Close the left end of a robot's shoulder box round the turning joint of its arm. 20 a year, visible, to match its silver neighbours.

All sizes are from the joint's axis and from the face of the fixed joint housing, outward positive.
- Box outline: 58 mm ahead, 105 behind, 61 below, 103 above; upper front corner radius 55, upper rear 6.
- The box's two covers, 3 mm thick, end at 10 mm. They need support along their edges.
- A deck 8 mm thick fills the foot of the box, out to 9.5 mm. On it stands a lug of the rear cover, 10 mm high, 88 to 104 behind the axis and out to 8 mm.
- The housing has two M3 threads, 44 below the axis, 22 ahead and 30 behind.
- Fixed joint parts 80 mm across reach out to 22 mm. A hub turns inside them.
- The joint's motor, 32 mm across, is centred 60 behind the axis and reaches out to 13 mm.
- The moving arm cover begins at 23 mm.
- It carries no load beyond a hand's push, and comes off for service.

This is a shallow, hollow cap with bosses and a large hole. At 20 a year that points to printed nylon, painted, without a mould.

The outer face lies at 20 mm, which leaves 3 mm to the moving arm cover. The face is 2.5 mm thick. An 82 mm hole lets the 80 mm joint parts through with 1 mm all round.

Behind the visible rim a spigot 5.3 mm long steps in by 3.3 mm, and the edges of the covers lie on it. The rim stops 0.3 mm short of them, so the seam stays even. The spigot is cut away up to 20 mm above the foot, which clears the deck and, by 2 mm, the rear cover's lug.

Two bosses of 11 mm reach back to the housing face. Their screw heads are sunk 16 mm, with 4 mm of nylon underneath, and lie hidden behind the arm cover. For service the arm has to come off first, then the cap. The outer edges are rounded by 2.5 mm, except along the foot.

The part in CadQuery (millimetres):

```python
"""Left box end, drawn as the right one and mirrored.

The origin is the robot's, on the floor; x points back and z up. The joint's axis lies at x = 27, z = 953,
the face of the joint housing at y = -180, and outward is -y.
"""

import cadquery as cq

TOP_T = 8
WALL = 3
BOX_FRONT, BOX_BACK, BOX_FOOT, BOX_TOP, BOX_HALF, BOX_END, BOX_ROUND = -31, 132, 892, 1056, 200, 10, 55
BACK_ROUND = 6
END_SCREWS = ((-22, 44), (30, 44))
END_SPIGOT = 5
TOP_Z = BOX_FOOT + TOP_T
A1_X = 27
A1_Z = 953
THIN = 2.5
BIG = {"flange": 80}
A1_SEAT = 180
CLEAR = {3: 3.4}


def prism(by, start, end):
    """The box's outline, moved inward, from y = start down to y = end."""
    front, back, foot, top = BOX_FRONT + by, BOX_BACK - by, BOX_FOOT + by, BOX_TOP - by
    small, large = BACK_ROUND - by, BOX_ROUND - by
    return (
        cq.Workplane("XZ", origin=(0, start, 0))
        .moveTo(front, foot)
        .lineTo(back, foot)
        .lineTo(back, top - small)
        .tangentArcPoint((back - small, top), relative=False)
        .lineTo(front + large, top)
        .tangentArcPoint((front, top - large), relative=False)
        .close()
        .extrude(start - end)
    )


def end_screws(d, depth):
    return (
        cq.Workplane("XZ", origin=(A1_X, BOX_HALF, A1_Z))
        .pushPoints([(x, -down) for x, down in END_SCREWS])
        .circle(d / 2)
        .extrude(depth)
    )


def make_right_box_end():
    seam = BOX_HALF - BOX_END + 0.3
    end = prism(0, BOX_HALF, seam).faces(">Y").edges("not <Z").fillet(2.5)
    end = end.union(prism(WALL + 0.3, seam, BOX_HALF - BOX_END - END_SPIGOT))  # the covers lie on it
    end = end.cut(
        cq.Workplane("XY", origin=(BOX_FRONT, 0, BOX_FOOT))
        .box(BOX_BACK - BOX_FRONT, seam, TOP_Z + 12 - BOX_FOOT, centered=False)
    )
    end = end.cut(prism(WALL + THIN, BOX_HALF - THIN, 0))
    end = end.union(end_screws(11, BOX_HALF - A1_SEAT))
    end = end.cut(end_screws(CLEAR[3], BOX_HALF - A1_SEAT))
    end = end.cut(end_screws(6.5, BOX_HALF - A1_SEAT - 4))
    return end.cut(
        cq.Workplane("XZ", origin=(A1_X, BOX_HALF, A1_Z)).circle((BIG["flange"] + 2) / 2).extrude(THIN)
    )


result = make_right_box_end().mirror("XZ")
```
